- Guides battery modules as they slide into two lanes, and holds them down at any roll angle.
- Each lane takes five modules in a row, 1350 mm in all, of 36 kg each.
- A module's foot is 260 mm wide and 6 mm thick; its body above is 240 mm wide. Lane centres lie 140 mm either side of the vehicle's centreline.
- One rail lies on the centreline between the lanes, and one outside each lane, 280 mm from the centreline. All three should be the same piece.
- The deck below is 10 mm aluminium and may be tapped.
- Dry hull, with some condensation.
- 18 a year.

A tee does both jobs: its stem guides the feet and its head hooks over them. On the centreline the two feet are 20 mm apart, so a 19 mm stem leaves 0.5 mm a side. The head is 36 mm wide. It covers each foot by 8 mm and clears the bodies by 2 mm. Its underside is 6.5 mm above the deck, 0.5 mm over the foot.

Upside down, the middle rail holds half of each lane, 180 kg or 1770 N. That is about 350 N for each of five M6 screws at 320 mm pitch, and the 5.5 mm lips hardly notice it.

The rail is sawn from an extruded 6061 tee, 1350 mm long, and drilled through. The section is symmetrical, so the same piece serves outside the lanes, where only one lip works.

The model, in OpenSCAD:

```openscad
// Battery rail.

$fn = 96;

LANE_MODULES = 5;
MODULE_SIZE = [270, 240, 250];
LANE_L = LANE_MODULES * MODULE_SIZE[0];
SLIDE_RAIL = [19, 36, 12];
SLIDE_RAIL_LIP = 5.5;
SLIDE_RAIL_PITCH = 320;
CLEAR_M6 = 6.6;
eps = 1;

SLIDE_RAIL_SPOTS = [for (i = [-2:2]) i * SLIDE_RAIL_PITCH];

// A tee whose head holds down the modules' lips.
module slide_rail_section() {
    stem = SLIDE_RAIL[0];
    head = SLIDE_RAIL[1];
    height = SLIDE_RAIL[2];
    side = [
        [stem / 2, 0],
        [stem / 2, height - SLIDE_RAIL_LIP],
        [head / 2, height - SLIDE_RAIL_LIP],
        [head / 2, height]
    ];
    polygon(concat(side, [for (i = [3:-1:0]) [-side[i][0], side[i][1]]]));
}

module slide_rail_holes() {
    for (x = SLIDE_RAIL_SPOTS)
        translate([x, 0, -eps])
            cylinder(d = CLEAR_M6, h = SLIDE_RAIL[2] + 2 * eps);
}

difference() {
    rotate([90, 0, 90])
        linear_extrude(height = LANE_L, center = true)
            slide_rail_section();
    slide_rail_holes();
}
```
